Hang a small upright motor under a plate that it shakes at 3600 rpm by an unbalance weight on its shaft. The datum is the motor's axis at the plate's flat underside, where M3 screws can pass up at x = ±33; the motor is 24 mm across and 31 long, with a centring boss 10 mm across and 1.5 high, M2 threads at x = ±8.5 and a shaft that stands 11.6 mm above its face. The weight, 26 mm across and 7 high, turns between motor and plate with a force of 11 N, and its set screw must be reached from the front once it is fitted; neighbours stand 18 mm in front of the axis and 18 mm behind it, and a thermistor 6 mm across hangs 4 mm below the plate at x = -27, 14.5 mm in front of the axis. The yearly need is 200.

The motor's face must lie below the plate by more than its shaft's length, with the weight turning freely in between. A hat of 1.5 mm aluminium sheet does this in one laser-cut piece with four bends and no tooling.

Its floor puts the motor's face 13.5 mm below the plate, so the shaft ends 1.9 mm short of it. The side walls stand 37 mm apart inside, 5.5 mm clear of the weight on each side. The hat is only 20 mm wide and open at front and rear, which leaves the set screw within reach of a key.

A 10.5 mm hole takes the motor's boss, with 2.4 mm holes beside it for the M2 screws. The feet reach out to x = ±38 and have 3.4 mm holes; the left one clears the thermistor by 1.5 mm.

The turning force bends each side wall with at most 5.4 N × 12 mm / 7.5 mm³ = 9 MPa. That is low for this alloy, even under constant shaking.

The part in OpenSCAD (millimetres):

```openscad
// Shaker bracket. The origin is on the motor's axis at the plate's top,
// MIXER_T above the plate's underside.

$fn = 96;
eps = 0.01;

// Clearance holes for M2 and M3
CLEAR_2 = 2.4;
CLEAR_3 = 3.4;

MIXER_T = 6;
SHAKER_W = 20;
SHAKER_DROP = 12;
SHAKER_T = 1.5;
SHAKER_SCREWS = [33, -33];  // along x
CAN_SCREWS = [8.5, -8.5];   // along x
WEIGHT_R = 13;
SHAKER_Z = -MIXER_T - SHAKER_DROP - SHAKER_T;
FLANGE = 18;

t = SHAKER_T;
x = WEIGHT_R + 4;
top = -MIXER_T;

// Points of a quarter turn about c, from angle a to angle b.
function arc(c, r, a, b) =
    let (n = $fn / 4)
    [for (i = [0 : n])
        let (w = a + (b - a) * i / n)
        c + r * [cos(w), sin(w)]];

// The right half of the bent sheet, seen from the front.
// Both bends have an inner radius of t.
module half_profile() {
    low = [x, SHAKER_Z + 2 * t];
    high = [x + 3 * t, top - 2 * t];
    end = x + 2 * t + FLANGE;

    polygon(concat(
        [[0, SHAKER_Z]],
        arc(low, 2 * t, -90, 0),
        arc(high, t, 180, 90),
        [[end, top - t], [end, top]],
        arc(high, 2 * t, 90, 180),
        arc(low, t, 0, -90),
        [[0, SHAKER_Z + t]]
    ));
}

// A hole through the sheet whose lower face is at z.
module hole(x, z, d) {
    translate([x, 0, z - eps])
        cylinder(d = d, h = t + 2 * eps);
}

difference() {
    rotate([90, 0, 0])
        linear_extrude(SHAKER_W, center = true)
            union() {
                half_profile();
                mirror([1, 0]) half_profile();
            }

    hole(0, SHAKER_Z, 10.5);
    for (x = CAN_SCREWS) hole(x, SHAKER_Z, CLEAR_2);
    for (x = SHAKER_SCREWS) hole(x, top - t, CLEAR_3);
}
```
